Two thin shells, glued together, form each winglet of an unmanned aircraft. Their upper end is open. This part closes it and holds the shells at their proper distance.

Datum: the leading edge at the upper end, on the winglet's middle plane.

- At that end the cavity widens from a sharp front edge to 15.24 mm at 56 mm aft. It stays parallel to 142 mm and tapers in a curve to a sharp edge at 318 mm. The exact curves are supplied.
- The winglet is swept. For each millimetre downward these four places move forward by 0.96, 0.93, 0.83 and 0.65 mm.
- The nearest inner structure is 168 mm below.
- It carries air and handling loads only, outdoors, up to 60 °C.
- Four a year, the same for left and right.

Nothing heavy acts here; the part has to fit a cavity whose outline shifts and changes with height. In the tapers, a plate with square edges would touch the shells along one edge only. I therefore loft the sides between the outlines at the top and 8 mm lower, so the glue has an even seat over the full 8 mm.

The rib is 15 mm thick in its parallel part, which leaves 0.12 mm for glue on each side. The cavity's sharp ends would give feather edges. I cut the rib off about 2 mm behind the front and 9 mm ahead of the rear, where it is still 1 mm thick and prints soundly. Cut off at 2 to 3 mm thick, it would leave a slit 4 mm long and up to 2.4 mm wide at the front, and one 21 mm long and up to 2.8 mm wide at the rear. The slits that remain are 2 mm long and up to 1.3 mm wide at the front, and 9 mm long and up to 1.2 mm wide at the rear. Thickened glue fills both, 8 mm deep and flush with the top, when the rib is glued in, and so closes the end. The winglet's lower end keeps its own slits, as drain and vent.

Printing in nylon powder gives the slanted sides directly, but it holds only about 0.3 mm, more than the 0.24 mm left for glue in all. So each rib is tried between the shells before gluing, and sanded where it keeps them apart. The outline is symmetric about the middle plane, so one shape serves both winglets.

The part in CadQuery (millimetres):

```python
"""Winglet top rib. x runs aft, y up and z across the winglet; the leading edge at the upper end lies at (3200, 660, 0)."""

import cadquery as cq

BOND = 0.12  # glue line
PLATE = 15
FIN_TOP = 660
FIN_BOTTOM = -160
FIN_UPPER = ((0, 2358, 2460), (50, 2432, 2497), (125, 2570, 2636), (200, 2702, 2768), (320, 2864, 2928), (480, 3028, 3088), (FIN_TOP, 3200, 3256))
FIN_LOWER = ((0, 2358, 2460), (-25, 2455, 2565), (-53, 2590, 2695), (-84, 2708, 2802), (-120, 2785, 2862), (FIN_BOTTOM, 2830, 2892))
FIN_AFT = {0: (2795, 3092), FIN_TOP: (3342, 3518), FIN_BOTTOM: (2962, 3128)}  # end of the middle, trailing edge
FIN_CORE = PLATE / 2 + BOND


def fin_station(z):
    """Leading edge, start and end of the parallel middle, and trailing edge at a height."""
    rows, end = (FIN_UPPER, FIN_TOP) if z >= 0 else (FIN_LOWER, FIN_BOTTOM)
    k = max(i for i, row in enumerate(rows[:-1]) if abs(row[0]) <= abs(z))
    step = rows[k + 1][0] - rows[k][0]
    t = (z - rows[k][0]) / step

    def smooth(j):
        near = [(rows[max(i - 1, 0)], rows[min(i + 1, len(rows) - 1)]) for i in (k, k + 1)]
        p, q = (step * (b[j] - a[j]) / (b[0] - a[0]) for a, b in near)
        return (1 + 2 * t) * (1 - t) ** 2 * rows[k][j] + t * (1 - t) ** 2 * p + t * t * (3 - 2 * t) * rows[k + 1][j] + t * t * (t - 1) * q

    return smooth(1), smooth(2), *(a + (b - a) * z / end for a, b in zip(FIN_AFT[0], FIN_AFT[end]))


def fin_curve(z, inset):
    """One side of the winglet's core at a height, moved in by a glue line."""
    front, start, end, back = fin_station(z)
    low, high = BOND / 2 - inset, FIN_CORE - inset
    nose = [cq.Vector(front, z, low), cq.Vector((front + start) / 2, z, high), cq.Vector(start, z, high)]
    tail = [cq.Vector(end, z, high), cq.Vector((2 * end + back) / 3, z, high), cq.Vector(back, z, low)]
    return [cq.Edge.makeBezier(nose), cq.Edge.makeLine(nose[-1], tail[0]), cq.Edge.makeBezier(tail)]


z = FIN_TOP
into = -8


def section(height):
    nose, middle, tail = fin_curve(height, BOND)
    # cut off where it is 1 mm thick; thickened glue fills the cavity's sharp ends
    nose = nose.trim(nose.paramAt(0.04), 1)
    tail = tail.trim(0, tail.paramAt(0.95))
    side = [nose, middle, tail]
    other = [edge.mirror("XY") for edge in side]
    aft = cq.Edge.makeLine(tail.endPoint(), other[2].endPoint())
    fore = cq.Edge.makeLine(other[0].startPoint(), nose.startPoint())
    return cq.Wire.assembleEdges([*side, aft, *reversed(other), fore])


rib = cq.Solid.makeLoft([section(z), section(z + into)])

result = cq.Workplane(obj=rib)
```
